Design the piece that joins a bought drive wheel to its shaft on a 3 t feed robot.

Lengths are from the shaft's shoulder outward.
- Shaft: 50 mm, behind it a 60 mm shoulder; it ends at 74 mm. A 14 x 9 x 70 key stands 3.5 mm proud. An M16 screw in the shaft's end pulls on a 72 mm washer.
- Wheel: a steel disc 12 mm thick, its inner face at 46 mm, bore 94 mm, five holes for M14 x 30 bolts on a 140 mm circle. The bolts go in from outside.
- A fixed bearing housing, 120 mm across, ends 4 mm behind the shoulder.
- Torque up to 750 Nm either way, when the brake shuts; wheel load 7.5 kN.
- Wet floors. The wheel must come off without disturbing the shaft.
- 200 a year, two on each robot.

Torque goes from key to bolts, and the wheel's weight goes through its bore, so the piece is a sleeve with a flange and a spigot. All of it is round, so I turn it from C45 bar, broach the keyway and tap five M14 holes. It is then zinc plated, since on wet floors bare C45 would rust fast in the wheel's bore.

The key decides the length. 750 Nm at 25 mm radius is 30 kN; over 56 mm of straight key, 3.5 mm high, that is 153 MPa, which C45 bears. A sleeve half as long would more than double it.

The sleeve is 76 mm long, 2 mm more than the shaft, so the end washer clamps the hub against the shoulder and not the shaft's own end.

The flange is 180 mm across and 16 mm thick, and its face lies 46 mm out. The bolts reach 18 mm past the disc, so they use all of its thread. A 93.8 mm spigot centres the wheel and carries its load, which spares the bolts. The neck behind the flange is 90 mm.

CAD program (CadQuery, mm):

```python
"""Hub. z runs outward along the shaft, whose shoulder lies at z = 104."""

import cadquery as cq

HUB_FACE = 150
WHEEL_SPIGOT = 94
WHEEL_PCD = 140
FLANGE_D = 180
FLANGE_T = 16
HUB_Z = (104, 180)
HUB_KEY = (14, 9, 25, 5.5)  # DIN 6885: width, height, shaft radius, depth
HUB = [(25, HUB_Z[0]), (45, HUB_Z[0]), (45, HUB_FACE - FLANGE_T), (FLANGE_D / 2, HUB_FACE - FLANGE_T), (FLANGE_D / 2, HUB_FACE), (WHEEL_SPIGOT / 2 - 0.1, HUB_FACE), (WHEEL_SPIGOT / 2 - 0.1, HUB_Z[1]), (25, HUB_Z[1])]
KEY_ROOM = 0.3
CHAMFER = 0.8

# A turned profile with its outside corners chamfered.
hub = (
    cq.Workplane("XZ")
    .polyline(HUB)
    .close()
    .revolve(360, (0, 0, 0), (0, 1, 0))
    .faces("<Z or >Z")
    .edges()
    .chamfer(CHAMFER)
    .edges("%CIRCLE")
    .edges(cq.selectors.RadiusNthSelector(-1))
    .chamfer(CHAMFER)
)

width, height, r, depth = HUB_KEY
keyway = cq.Workplane("XY", origin=(0, 0, HUB_Z[0])).box(
    r - depth + height + KEY_ROOM, width, HUB_Z[1] - HUB_Z[0], centered=(False, True, False)
)

holes = (
    cq.Workplane("XY", origin=(0, 0, HUB_FACE - FLANGE_T))
    .polarArray(WHEEL_PCD / 2, 0, 360, 5)
    .circle(14 / 2)
    .extrude(FLANGE_T)
)

result = hub.cut(keyway).cut(holes)
```
